Operators of a dividing head mark off a number of holes between two pointers that lie on its steel hole plate, and this is the pointer next to the plate, which also carries the second one. It turns by hand on a 21.96 mm spigot and stays put under a spring washer, 23 to 27.6 mm across, that presses with 40 N at 8 mm above the plate's face. The 3 mm holes lie on circles from 30 to 60 mm radius, the index pin stands straight for only 3.5 mm above the face before it thickens, and the crank handle sweeps past at 9 mm; the second pointer needs a round seat to turn on and be clamped to, below the 8 mm level. Expect coolant and fine chips; make 400 a year.

This arm is both a pointer and the bearing for its partner. I mill it from flat brass C360, which does not rust in coolant and slides on the steel plate without scoring it.

A 22 mm bore runs on the spigot. The hub is 33.96 mm across and 8 mm high, so the spring washer bears on its top and holds the arm by friction. Above the 3 mm ring, 5 mm of hub remains as the seat for the second pointer.

The ring is 49 mm across and ends 4 mm short of the nearest holes. The blade is 3 mm thick, so its edge meets the straight part of the index pin. It reaches 63 mm, past the far edge of the outer holes at 61.5 mm, and narrows from about 9 mm to 5 mm. Its reading edge lies on a line through the axis, so it reads the same way on every circle.

CAD program (build123d, mm):

```python
"""Lower sector arm."""

from build123d import *

RUN = 0.04
SPIGOT_D = 22
SECTOR_D = 49
SECTOR_HUB = 34
SECTOR_T = 3
SECTOR_H = 8
BLADE_L = 63
BLADE_W = 9
UP = (Align.CENTER, Align.CENTER, Align.MIN)


def sector_outline(d, side):
    """A ring with a blade whose reading edge is radial."""
    with BuildSketch() as outline:
        Polygon(*[(0, 0), (BLADE_L, 0), (BLADE_L, side * (BLADE_W - 4)), (0, side * (BLADE_W + 3))][::side], align=None)
        Circle(d / 2)
        fillet(outline.vertices().filter_by_position(Axis.X, 10, d), 2.6)
        fillet(outline.vertices().group_by(Axis.X)[-1], 1.5)
    return outline.sketch


with BuildPart() as arm:
    extrude(sector_outline(SECTOR_D, -1), SECTOR_T)
    Cylinder((SECTOR_HUB - RUN) / 2, SECTOR_H, align=UP)
    Hole(SPIGOT_D / 2)

result = arm.part
```
